- Closes the front end of one half of a robot's two-part steel cover. The other half has a mirrored panel.
- Datum: the robot's centre plane and the ground.
- The cover's side skin, 1.5 mm steel, stands 286 mm out, from 210 up to 373. From there it slopes to the flat deck, 170 out and 472 high, with 3 mm outside bends. The panel joins it flush and permanently.
- The halves meet at the centre with a 1 mm gap.
- Two M5 threads in the frame lie 11 mm out, 116 and 293 high.
- A tyre turns behind the panel, from 206 to 284 out. Nothing may stand before it below 200.
- The lower edge clears the ground by 25.
- Splinters, mud and rain; 60 a year.

The panel is 1.5 mm DC01, like the skin that it is welded to, so the seam can be ground flush. Its outer corners have the skin's 3 mm radius.

It starts 0.5 mm from the centre plane. Below 210 mm it stops short of the tyre, so stones and mud pass it. That leaves a long free edge, so a 7 mm lip is folded inward along it. The lip's outer face lies 201 mm out, about 5 mm from the tyre. A small relief at its top end lets the fold stop without tearing the sheet.

Two 6.5 mm holes for M5 screws give 0.75 mm of play all round, to line up the halves.

The blank is too large to tumble, so it is brushed to break its free edges by 0.3 mm, then folded.

The part in FreeCAD (millimetres):

```python
"""Front panel, drawn lying flat: x runs outward from the centre plane, y up from the ground, and z forward from the panel's inner face."""

import math
import FreeCAD as App
import Part
from FreeCAD import Vector

DECK_Z, SHOULDER_Z, SKIRT_Z = 472, 373, 25
WIDE = 286
SLOPE_RUN = 116
SKIN = 1.5
EDGE_BREAK, SCREW_HOLE_SPAN = 0.3, 16  # the break on the cut edges of large sheets, and the least span that takes it
SEAM = 0.5  # from the centre plane to each half
NOTCH_Y, NOTCH_Z, NOTCH_LIP = 201, 210, 7
SCREW_PAIR = 11
END_SCREW_Z = (116, 293)
SHELL_HOLE = 6.5


def end_sheet(half, notch):
    """notch: the corners round the wheel, from the skirt up."""
    corners = [(SEAM, SKIRT_Z), *notch, (half, notch[-1][1]), (half, SHOULDER_Z), (half - SLOPE_RUN, DECK_Z), (SEAM, DECK_Z)]
    outline = Part.makePolygon([Vector(x, y, 0) for x, y in corners + corners[:1]])
    sheet = Part.Face(outline).extrude(Vector(0, 0, SKIN))
    shoulders = [
        e for e in sheet.Edges
        if e.BoundBox.ZLength > SKIN / 2 and e.CenterOfMass.x > 1 and e.CenterOfMass.y >= SHOULDER_Z - 1
    ]
    sheet = sheet.makeFillet(2 * SKIN, shoulders)
    for z in END_SCREW_Z:
        sheet = sheet.cut(Part.makeCylinder(SHELL_HOLE / 2, SKIN + 2, Vector(SCREW_PAIR, z, -1)))
    return sheet


def folded_lip(root, length):
    """A short lip, folded inward, stiffens its edge beside the tyre."""
    def on_bend(r, angle):
        a = math.radians(angle)
        return Vector(root + r * math.cos(a), SKIRT_Z, -SKIN + r * math.sin(a))

    outer = [on_bend(2 * SKIN, a) for a in (90, 45, 0)]
    inner = [on_bend(SKIN, a) for a in (0, 45, 90)]
    tip_outer = Vector(NOTCH_Y, SKIRT_Z, SKIN - NOTCH_LIP)
    tip_inner = Vector(NOTCH_Y - SKIN, SKIRT_Z, SKIN - NOTCH_LIP)
    section = Part.Wire([
        Part.Arc(*outer).toShape(),
        Part.makeLine(outer[-1], tip_outer),
        Part.makeLine(tip_outer, tip_inner),
        Part.makeLine(tip_inner, inner[0]),
        Part.Arc(*inner).toShape(),
        Part.makeLine(inner[-1], outer[0]),
    ])
    return Part.Face(section).extrude(Vector(0, length, 0))


root, relief = NOTCH_Y - 2 * SKIN, 2 * SKIN
notch = [(root, SKIRT_Z), (root, NOTCH_Z - relief), (root - SKIN, NOTCH_Z - relief), (root - SKIN, NOTCH_Z)]
panel = end_sheet(WIDE, notch)
panel = panel.fuse(folded_lip(root, NOTCH_Z - relief - SKIRT_Z)).removeSplitter()


def on_bend_line(edge):
    """The smooth lines where the bend runs into the flat sheet and the lip."""
    c = edge.CenterOfMass
    return abs(c.x - root) < 0.01 or abs(c.z + SKIN) < 0.01


# screw holes and the short edges across the thickness stay square
cut_edges = [e for e in panel.Edges if e.BoundBox.DiagonalLength > SCREW_HOLE_SPAN and not on_bend_line(e)]
result = panel.makeChamfer(EDGE_BREAK, cut_edges)
Part.show(result)
```
